A micro quadcopter carries its battery below a flat frame plate, and this part locates the battery there. Take the plate's top centre as datum, z up: the plate's underside is at z = -1.5, and two M2 screws pass down through it at x = ±19, y = 0. The battery is 17 mm wide, 48 mm long along y and 18 g, with its top at z = -6 and its long edges rounded to 2 mm. A soft pad, 14 x 24 x 3 mm and centred at y = -2, lies on it and must not creep. The owner stretches a rubber band, then 1 mm thick, from side to side under the battery. Screw heads, 3.5 mm across, stand under the plate at (±10, ±10). In a crash the battery pushes sideways with about 5 N. The yearly need is 3,000, from a mould without slides if possible.

I choose polycarbonate for its toughness, moulded with the parting at the face that lies on the plate. A 1.5 mm floor reaches out to both screws.

Cheeks stand 0.4 mm from each side of the battery and overlap it by 1.8 mm. The battery's rounded edge meets a cheek at its tip, 4.8 mm below the root. The cheek is 14.8 mm long and 1.2 mm thick, or 1.1 mm beside the hook, so 5 N bends it with about 8 MPa. A rib at each end stiffens them further.

Outside each cheek is a hook: a seat with a 0.9 mm lip, leaving a 1.3 mm groove for the 1 mm band. The seats face up, under the floor, so they would need slides. Instead, two drafted posts of the mould pass through windows in the floor and form them.

Kerbs 0.8 mm high stand on all four sides of the pad and squeeze it by 0.2 mm on each, so it stays when the battery is changed.

The part in CadQuery (millimetres):

```python
"""Battery cradle."""

import math
import cadquery as cq

M2_CLEAR = 2.2
CRADLE_SCREW_X = 19
DRAFT = 1
SIDES = (1, -1)
PLATE_T = 1.5
WALL, RIB = 1.2, 1
CRADLE_T, CRADLE_Y, CRADLE_RIM = 1.5, 7.5, 0.3
WING_X, WING_KNEE_X, WING_TIP_Y = 22.3, 15.4, 3.1
CHEEK_X, CHEEK_Z, CHEEK_RIB_X = 8.9, -7.8, 11.9
HOOK_X, HOOK_Y, HOOK_Z, HOOK_LIP = 12.4, 3, -5.1, 0.9
PAD_W = 14
PAD_L = 24
PAD_Y = -2
KERB = 0.8
PAD_GRIP = 0.2                                  # each kerb squeezes the pad


def level(z):
    return cq.Workplane("XY", origin=(0, 0, z))


def both_sides(half):
    """The corners of an outline that is symmetric in its first coordinate."""
    return [*half, *((-u, v) for u, v in reversed(half) if u)]


def blocks(x0, x1, y0, y1, z, height, taper=DRAFT):
    """A block on each side, drawn up, or down if the height is negative, narrowing as it goes."""
    centres = [(side * (x0 + x1) / 2, (y0 + y1) / 2) for side in SIDES]
    return level(z).pushPoints(centres).rect(x1 - x0, y1 - y0).extrude(height, taper=taper)


def cradle_windows():
    """Through these the mould forms the hooks' seats."""
    seat_x = CHEEK_X + WALL
    return blocks(seat_x - 0.15, WING_KNEE_X, -HOOK_Y - 0.5, HOOK_Y + 0.5, -PLATE_T, HOOK_Z + PLATE_T, 2 * DRAFT)


def make_battery_cradle():
    under = -PLATE_T - CRADLE_T
    edge = CRADLE_Y - 0.1
    wing = [(WING_KNEE_X, -CRADLE_Y), (WING_X, -WING_TIP_Y), (WING_X, WING_TIP_Y), (WING_KNEE_X, CRADLE_Y)]

    pad_x, pad_y = PAD_W / 2 + 0.2, PAD_L / 2 + RIB + 0.2  # carries the pad
    corners = both_sides([(pad_x, PAD_Y - pad_y), (pad_x, -CRADLE_Y), *wing, (pad_x, CRADLE_Y), (pad_x, PAD_Y + pad_y)])
    plan = cq.Sketch().polygon([*corners, corners[0]]).vertices().fillet(0.8)
    cradle = level(-PLATE_T).placeSketch(plan).extrude(-CRADLE_T, taper=DRAFT)

    # cheek beside the pack, with a rib at each end
    cheek_h = CHEEK_Z - under
    cheeks = (
        blocks(CHEEK_X, CHEEK_X + WALL, -edge, edge, under, cheek_h)
        .union(blocks(CHEEK_X, CHEEK_RIB_X, -edge, WALL - edge, under, cheek_h))
        .union(blocks(CHEEK_X, CHEEK_RIB_X, edge - WALL, edge, under, cheek_h))
    )
    slant = (
        cq.Workplane("XZ")
        .polyline([(CHEEK_RIB_X, under - 0.5), (CHEEK_X + WALL + 0.4, CHEEK_Z), (CHEEK_RIB_X, CHEEK_Z)])
        .close()
        .extrude(CRADLE_Y, both=True)
    )
    cradle = cradle.union(cheeks).cut(slant).cut(slant.mirror("YZ"))

    # rim round the wing
    outside = [(CHEEK_RIB_X - 1, -edge), (WING_KNEE_X - 0.1, -edge), (WING_X - 0.1, 0.1 - WING_TIP_Y),
               (WING_X - 0.1, WING_TIP_Y - 0.1), (WING_KNEE_X - 0.1, edge), (CHEEK_RIB_X - 1, edge)]
    inside = [(CHEEK_RIB_X - 2, 0.9 - edge), (WING_KNEE_X - 0.4, 0.9 - edge), (WING_X - 0.9, 0.6 - WING_TIP_Y),
              (WING_X - 0.9, WING_TIP_Y - 0.6), (WING_KNEE_X - 0.4, edge - 0.9), (CHEEK_RIB_X - 2, edge - 0.9)]
    hollow = (
        level(under - CRADLE_RIM)
        .polyline(inside)
        .close()
        .offset2D(CRADLE_RIM * math.tan(math.radians(DRAFT)), "intersection")  # widest at the rim's edge
        .extrude(CRADLE_RIM, taper=DRAFT)
    )
    rim = level(under).polyline(outside).close().extrude(-CRADLE_RIM, taper=DRAFT).cut(hollow)
    cradle = cradle.union(rim).union(rim.mirror("YZ"))

    # kerbs round the pad
    end_kerbs = (
        level(under)
        .pushPoints([(0, PAD_Y + side * (PAD_L / 2 - PAD_GRIP + RIB / 2)) for side in SIDES])
        .rect(PAD_W - 2, RIB)
        .extrude(-KERB, taper=DRAFT)
    )
    side_kerbs = blocks(PAD_W / 2 - PAD_GRIP, CHEEK_X + 0.3, -HOOK_Y, HOOK_Y, under, -KERB)
    cradle = cradle.union(end_kerbs).union(side_kerbs).cut(cradle_windows())

    # hook for the band: a seat on two ribs, and a lip
    rib_y = HOOK_Y - RIB
    cradle = (
        cradle
        .union(blocks(CHEEK_X + 0.5, HOOK_X, -HOOK_Y, HOOK_Y, HOOK_Z, CHEEK_Z - HOOK_Z))
        .cut(blocks(CHEEK_X + WALL - 0.1, HOOK_X + 1, -rib_y, rib_y, CHEEK_Z, HOOK_Z - CHEEK_Z - WALL))
        .union(blocks(HOOK_X - RIB, HOOK_X, -HOOK_Y, HOOK_Y, HOOK_Z, HOOK_LIP))
    )

    screws = level(0).rarray(2 * CRADLE_SCREW_X, 1, 2, 1).circle(M2_CLEAR / 2).extrude(CHEEK_Z)
    return cradle.cut(screws)


result = make_battery_cradle()
```
